This roof is also the battery cover of a small toy bus, so it must open only with a tool. Millimetres: x from the middle, y rearward from the rear axle, z from the paper.

- Body walls: 32 wide, y −43.3 to 12.3, 1.2 thick, top at z 34.8; only the front wall rises higher, in an arch to z 38.7, and closes the roof's open front.
- Deck below: z 25.1 to 26.3, with two slots at x ±(5.5 to 11.5), y −40 to −30.1.
- Rear wall: a notch 7 wide, which widens to 9.4 between z 26.3 and 29.1.
- An M2 nut in the body, on x 0, z 30.6, takes a pan-head screw from behind. The screw must stay with the roof.
- Button cells at x ±6.55 reach z 36.9, ribbon included, and must not climb out.
- Loads: 50 N down anywhere; 90 N up at the front edge.
- Top no higher than z 41. Yearly need: 200,000.

The 90 N pull decides the fastening: a small screw shouldn't carry it. The roof drops in 5 mm too far back and slides forward. Two hooks then catch under the deck and two ears under the rear wall, and the screw only stops the roof from sliding back.

Each hook is two blades joined by a web, with a rounded notch that takes about 1.6 mm of deck. At 48 N a hook, 2.7 mm off the neck's middle, the stress is near 15 MPa; a corner pull, roughly double, needs testing.

The shell is injection moulded, 1.2 mm thick and crowned, with five shallow ribs outside. Hooks, guides and tab hang from the ceiling. Two slides form the hooks' notches and the tab's back.

Two more ribs end 0.2 mm above the ribbon and keep the cells down. The tab is recessed for the screw's head, and a clip on the screw's neck keeps it in the tab.

The part in CadQuery (millimetres):

```python
"""Roof."""

import math
import cadquery as cq

DRAFT = 1.0  # degrees on moulded walls
RIB_DRAFT = 0.6  # degrees on ribs, bosses and deep walls
WALL = 1.2  # body and roof
LEAD_IN = 0.3
PLAY = 0.2
CAB_HALF = 16
CAB_FRONT = -43.3
CAB_REAR = 12.3
EAVE = 34.8
DECK = 25.1  # underside of the deck that closes the works off from the cells
ROOF_OVER, BROW, ROOF_TOP, ROOF_CROWN = 0.3, 0.8, 40.7, 2.7
ROOF_LEAN, ROOF_SHOULDER, ROOF_TAIL, BROW_EDGE = 0.7, 3.4, 1.8, 0.5
ROOF_DROP, ROOF_DROP_RUN = 0.7, 6  # the crown falls toward the brow
ROOF_RIBS, ROOF_RIB_D, ROOF_RIB_HIGH, ROOF_RIB_ENDS = (-12.6, -6.5, 0, 6.5, 12.6), 0.9, 0.2, (-37, 6)
HOOK_X, HOOK_Y, HOOK, HOOK_RIB = 8.5, -41.8, (6, 6.5), 1.4  # two blades and a web between them
HOOK_BITE, HOOK_TOE, HOOK_ROUND = 1.8, 3.2, 0.4
TAB_HALF, TAB_FRONT, TAB_EAR, ROOF_SCREW_Z = 3.3, 9.5, (1.2, 2.4), 30.6
EAR_FRONT = CAB_REAR - WALL - LEAD_IN
GUIDE_YS, GUIDE_DOWN = (-30, 4), 1.5  # ribs that centre the roof between the walls
M2_HEAD = 4
M2_HEAD_HIGH = 1.6
M2_CLEAR = 2.2
NECK_LONG = 3.8
M2_HEAD_ROOM = M2_HEAD + 2 * PLAY
ROOF_SCREW_Y = CAB_REAR - M2_HEAD_HIGH
NUT_Y = ROOF_SCREW_Y - NECK_LONG
CELL_D = 11.6
CELL_HIGH = 5.4
CELL_WELL = 11.9
CELLS_Y = -4.5
DIVIDER = 1.2
RIBBON = 0.1
CELL_X, CELL_Z = (CELL_WELL + DIVIDER) / 2, DECK + RIBBON + CELL_D / 2


def block(x0, x1, y0, y1, z0, z1, angle=RIB_DRAFT):
    """A drafted rib or pocket: a rectangle at z0, raised or sunk to z1; it narrows on the way, or widens if the angle is negative."""
    lean = (z1 - z0) * math.tan(math.radians(angle))
    wide, long = x1 - x0, y1 - y0
    if z1 < z0:  # the wedge stands on its lower end
        wide, long = wide + 2 * lean, long + 2 * lean
    return cq.Workplane("XZ", origin=((x0 + x1) / 2, (y0 + y1) / 2, min(z0, z1))).wedge(
        wide, abs(z1 - z0), long, lean, lean, wide - lean, long - lean, centered=(True, False, True)
    )


def bore_y(x, z, d, y0, y1):
    return cq.Workplane("XZ", origin=(x, y0, z)).circle(d / 2).extrude(y0 - y1)


def crowned(y, half, foot, shoulder_half, shoulder, crown, radius, inset=0):
    """A section of the roof: leaning sides, round shoulders and an arched top."""
    half, shoulder_half, shoulder, crown = half - inset, shoulder_half - inset, shoulder - inset * 0.9, crown - inset
    section = (
        cq.Workplane("XZ", origin=(0, y, 0))
        .moveTo(-shoulder_half, shoulder)
        .lineTo(-half, foot)
        .lineTo(half, foot)
        .lineTo(shoulder_half, shoulder)
        .threePointArc((0, crown), (-shoulder_half, shoulder))
        .close()
        .val()
    )
    return section.fillet2D(radius - inset, [v for v in section.Vertices() if v.Z > foot + 0.1])


def roof_section(y, inset=0, foot=EAVE):
    half, front = CAB_HALF + ROOF_OVER, CAB_FRONT - BROW
    top = ROOF_TOP - ROOF_DROP * max(1 - (y - front) / ROOF_DROP_RUN, 0) ** 2
    return crowned(y, half, foot, half - ROOF_LEAN, top - ROOF_CROWN, top, ROOF_SHOULDER, inset)


def roof_form(inset=0):
    """The roof, or with an inset the room under it, which is open under the brow."""
    front, rear, foot = CAB_FRONT - BROW, CAB_REAR + ROOF_OVER - inset, EAVE - inset
    start = front + ROOF_DROP_RUN
    lean = math.tan(math.radians(2 * DRAFT))
    behind = (
        cq.Workplane("YZ")
        .polyline([(rear + 5 * lean, EAVE - 5), (rear + 5, EAVE - 5), (rear + 5, EAVE + 10), (rear - 10 * lean, EAVE + 10)])
        .close()
        .extrude(CAB_HALF + 5, both=True)
    )
    body = cq.Solid.extrudeLinear(roof_section(start, inset, foot), [], cq.Vector(0, rear + 1 - start, 0))
    brow = cq.Solid.makeLoft([roof_section(front + ROOF_DROP_RUN * k / 2, inset, foot) for k in range(3)])
    form = (
        cq.Workplane(obj=body)
        .cut(behind)
        .faces(">Y")
        .edges()
        .filter(lambda e: e.Center().z > foot + 0.1)
        .fillet(ROOF_TAIL - inset)
        .union(cq.Workplane(obj=brow))
    )
    if not inset:
        form = form.faces("<Y").edges().filter(lambda e: e.Center().z > foot + 0.1).fillet(BROW_EDGE)
    return form


def roof_rib(x):
    """A lengthwise bead with round ends, half sunk in the crown."""
    half = CAB_HALF + ROOF_OVER - ROOF_LEAN
    arch = (half**2 + ROOF_CROWN**2) / (2 * ROOF_CROWN)
    top = ROOF_TOP - arch + math.sqrt(arch**2 - x**2)
    r, long = ROOF_RIB_D / 2, ROOF_RIB_ENDS[1] - ROOF_RIB_ENDS[0]
    end = r - 0.1
    return (
        cq.Workplane("YZ", origin=(x, ROOF_RIB_ENDS[0], top + ROOF_RIB_HIGH - r))
        .moveTo(0, 0)
        .lineTo(0, end - r)
        .tangentArcPoint((end, -end))
        .lineTo(long - end, -r)
        .tangentArcPoint((end, end))
        .lineTo(long, 0)
        .close()
        .revolve(360, (0, 0, 0), (1, 0, 0))
    )


def tab_ears(y0, y1):
    """The foot of the roof's tab, whose ears slide under the rear wall."""
    half, foot = TAB_HALF + TAB_EAR[0], DECK + WALL + PLAY
    return block(-half, half, y0, y1, foot, foot + TAB_EAR[1], 0)


def hook_notch():
    """The room that the deck's edge takes in a hook, with a lead-in on the toe and round corners."""
    toe, top, end = DECK - 0.15, DECK + WALL + PLAY, HOOK_Y + HOOK_BITE + HOOK_ROUND
    return (
        cq.Workplane("YZ")
        .moveTo(CAB_FRONT, toe - LEAD_IN)
        .lineTo(HOOK_Y, toe - LEAD_IN)
        .lineTo(HOOK_Y + 2 * LEAD_IN, toe)
        .lineTo(end - HOOK_ROUND, toe)
        .tangentArcPoint((HOOK_ROUND, HOOK_ROUND))
        .lineTo(end, top - HOOK_ROUND)
        .tangentArcPoint((-HOOK_ROUND, HOOK_ROUND))
        .lineTo(CAB_FRONT, top)
        .close()
        .extrude(CAB_HALF, both=True)
    )


def make_roof():
    roof = roof_form()
    # Lengthwise ribs
    for x in ROOF_RIBS:
        roof = roof.union(roof_rib(x))
    roof = roof.cut(roof_form(WALL))

    # Hooks with their cross rib, cell keepers, guides and tab, all hanging from the ceiling
    left, right, web, inside = HOOK_X + HOOK[0] / 2, HOOK_X - HOOK[0] / 2, HOOK_Y + HOOK_BITE + 0.1, CAB_HALF - WALL - PLAY
    hanging = block(right + HOOK_RIB / 2, left - HOOK_RIB / 2, web, web + HOOK_RIB, ROOF_TOP, DECK - HOOK_TOE)
    for x in (right, left - HOOK_RIB):
        hanging = hanging.union(block(x, x + HOOK_RIB, HOOK_Y, HOOK_Y + HOOK[1], ROOF_TOP, DECK - HOOK_TOE))
    hanging = hanging.union(
        block(CELL_X - 0.5, CELL_X + 0.5, CELLS_Y - CELL_HIGH + 1, CELLS_Y + CELL_HIGH - 1.6, CELL_Z + CELL_D / 2 + RIBBON + PLAY, ROOF_TOP, -RIB_DRAFT)
    )
    for y in GUIDE_YS:
        hanging = hanging.union(block(inside - 1.5, inside, y - 0.45, y + 0.45, EAVE - GUIDE_DOWN, ROOF_TOP, -RIB_DRAFT))
    hanging = (
        hanging.mirror("YZ", union=True)
        .union(block(-CAB_HALF, CAB_HALF, web, web + HOOK_RIB, ROOF_TOP, EAVE + 0.6))
        .union(block(-TAB_HALF, TAB_HALF, TAB_FRONT - 0.05, CAB_REAR, ROOF_TOP, DECK + WALL + PLAY))
        # over the ears, so that the core draws out
        .union(block(-TAB_HALF - TAB_EAR[0], TAB_HALF + TAB_EAR[0], EAR_FRONT, CAB_REAR - PLAY, EAVE, ROOF_TOP, -RIB_DRAFT))
    )
    room = roof_form(WALL / 2).union(block(-CAB_HALF, CAB_HALF, CAB_FRONT, CAB_REAR + 1, 0, EAVE + 0.5, 0))

    return (
        roof.union(hanging.intersect(room))
        .union(tab_ears(EAR_FRONT, CAB_REAR - PLAY))
        .cut(hook_notch())
        .cut(bore_y(0, ROOF_SCREW_Z, M2_CLEAR, NUT_Y, CAB_REAR))
        .cut(bore_y(0, ROOF_SCREW_Z, M2_HEAD_ROOM, ROOF_SCREW_Y, CAB_REAR + 1))
    )


result = make_roof()
```
